A small tracked machine has a dozer blade on two arms. Each arm swings on a pin held by a pair of these lugs on the front of the centre frame.

Datum: the pin's axis.
- Pin: 30 mm diameter, a close fit, removable.
- Frame: a vertical steel face 50 mm behind the axis, reaching from 55 mm below it to 90 mm above. Beside each pair, toward the machine's middle, it has a hose slot 60 mm wide and 30 mm high, from 52 to 82 mm above the axis. The slot's round end reaches 5.5 mm behind the nearer lug.
- The two lugs of a pair stand 53 mm apart, face to face, with the arm's end between them.
- Load: up to 10 kN on each lug, in any direction in its own plane, when one blade corner holds up the machine.
- Mud, stones and rain.
- 48 a year.

The lug carries 10 kN from a pin to a wall 50 mm away, so a flat plate welded on edge is enough. It is laser-cut from 12 mm S355.

The eye has a 38 mm outside radius, which leaves 23 mm of steel round the bore. Across the eye that is 2 x 23 x 12 = 552 mm², or 18 MPa. From the eye the sides run out in straight tangents to a root 95 mm high, from 50 mm below the axis to 45 mm above, which stays within the height of the frame's face. A vertical 10 kN bends the root to 10,000 x 50 / 18,050 = 28 MPa.

The hose slot sets the root's top. On the lug nearer the machine's middle, a root that reached 70 mm above the axis would run over the slot's end: from 55 mm up, 15 mm of its edge would have no steel behind it to weld to. At 45 mm the root ends 7 mm below the slot, which leaves room for the weld round its top.

Welding pulls the plates about, so the 30 mm bores of all four lugs are reamed in one line afterwards, as both arms belong to one stiff blade. A 0.8 mm lead-in at both ends lets the pin start from either side.

The part in FreeCAD (millimetres):

```python
"""Blade lug. The pin's axis lies along y at x = -320, z = 170; z is up, and the frame is toward +x."""

import math
import FreeCAD as App
import Part
from FreeCAD import Vector

PIN_D = 30
LEAD_IN = 0.8
PLATE_T = 10
HEAVY_T = 12
CENTRE_X = 260
BLADE_PIVOT = (-320, 170)


def polar(radius, angle, centre=(0, 0)):
    return centre[0] + radius * math.cos(math.radians(angle)), centre[1] + radius * math.sin(math.radians(angle))


def round_end(before, centre, radius, after, y):
    """An outline that runs anticlockwise round a pin, tangent from one point to the next."""
    start, end = (math.degrees(math.atan2(p[1] - centre[1], p[0] - centre[0]) + way * math.acos(radius / math.dist(p, centre))) for p, way in ((before, 1), (after, -1)))
    sweep = (end - start) % 360
    a, middle, b = (polar(radius, start + k * sweep, centre) for k in (0, 0.5, 1))
    before, a, middle, b, after = (Vector(u, y, v) for u, v in (before, a, middle, b, after))
    return Part.Wire([
        Part.LineSegment(before, a).toShape(),
        Part.Arc(a, middle, b).toShape(),
        Part.LineSegment(b, after).toShape(),
        Part.LineSegment(after, before).toShape(),
    ])


def span(size, middle=0):
    return middle - size / 2, middle + size / 2


def bore(reach, centre, diameter):
    """A fitting hole with a lead-in at both ends."""
    r, (start, end) = diameter / 2, reach
    x, z = centre
    way = Vector(0, 1, 0)
    lower = Part.makeCone(r + LEAD_IN, r, LEAD_IN, Vector(x, start, z), way)
    middle = Part.makeCylinder(r, end - start - 2 * LEAD_IN, Vector(x, start + LEAD_IN, z), way)
    upper = Part.makeCone(r, r + LEAD_IN, LEAD_IN, Vector(x, end - LEAD_IN, z), way)
    return middle.fuse([lower, upper])


root, z = -CENTRE_X - PLATE_T, BLADE_PIVOT[1]
profile = round_end((root, z + 45), BLADE_PIVOT, 38, (root, z - 50), -HEAVY_T / 2)  # the root ends below the frame's hose slot
lug = Part.Face(profile).extrude(Vector(0, HEAVY_T, 0))
lug = lug.cut(bore(span(HEAVY_T), BLADE_PIVOT, PIN_D)).removeSplitter()

result = lug
Part.show(result)
```
